This pipe is the measuring tube of a flow meter for compressed air and nitrogen. Positions count from the sensor's axis, x = 0, along the flow.

- At x = -235 and x = +160 it is butt welded to flanges whose weld ends are 42.4 mm outside and 36 mm bore, with a 30° bevel and a 1 mm root face.
- At x = 0 a socket stands upright on it and is welded on. The socket is 23 mm outside with a 13 mm bore. It ends in a nose 14.9 mm in diameter and 2 mm long, whose end face belongs 19.5 mm above the pipe's axis.
- A 10 mm probe passes through the socket into the gas stream.
- The pipe carries 16 bar, tested at 24 bar, at -30 to 80 °C. The gas may be damp.
- 2,000 are needed a year.

Both weld ends are 42.4 mm outside and 36 mm bore, which is a stock tube size, so I saw 395 mm lengths of 316 stainless tube and leave the bore as drawn. At 24 bar its 3.2 mm wall carries 2.4 x 36 / 6.4 = 13.5 MPa. Even three times that at the branch hole is about 40 MPa.

The ends are bevelled at 30° down to a 1 mm root face, to mirror the flanges and form a 60° vee.

For the branch I drill 13 mm, in line with the socket's bore, so that the probe meets no step. A 15 mm counterbore then goes down to 19.5 mm above the axis. At the crown that is 1.7 mm deep and leaves a ledge 1.5 mm thick. The socket's nose drops in with 0.1 mm of play and rests on the ledge, so height and position are set before welding.

CAD program (CadQuery, mm):

```python
"""Pipe."""

from math import radians, tan
import cadquery as cq

LENGTH, INLET = 475, 275
PIPE_D, BORE = 42.4, 36
FLANGE_L = 40
BEVEL, ROOT_FACE = 30, 1  # weld ends
ROOT_D = BORE + 2 * ROOT_FACE
BEVEL_L = (PIPE_D - ROOT_D) / 2 * tan(radians(BEVEL))
PIPE_L = LENGTH - 2 * FLANGE_L
PIPE_START = FLANGE_L - INLET
SEAT = 52  # above the pipe's axis
BRANCH_D = 13
SOCKET_L = 32.5
NOSE_D = 15


pipe = (
    cq.Workplane("XY", origin=(PIPE_START, 0, 0))
    .polyline(
        [
            (0, BORE / 2),
            (0, ROOT_D / 2),
            (BEVEL_L, PIPE_D / 2),
            (PIPE_L - BEVEL_L, PIPE_D / 2),
            (PIPE_L, ROOT_D / 2),
            (PIPE_L, BORE / 2),
        ]
    )
    .close()
    .revolve(360, (0, 0, 0), (1, 0, 0))
    .copyWorkplane(cq.Workplane("XY", origin=(0, 0, SEAT)))
    .cboreHole(BRANCH_D, NOSE_D, SOCKET_L, SEAT)
)

result = pipe
```
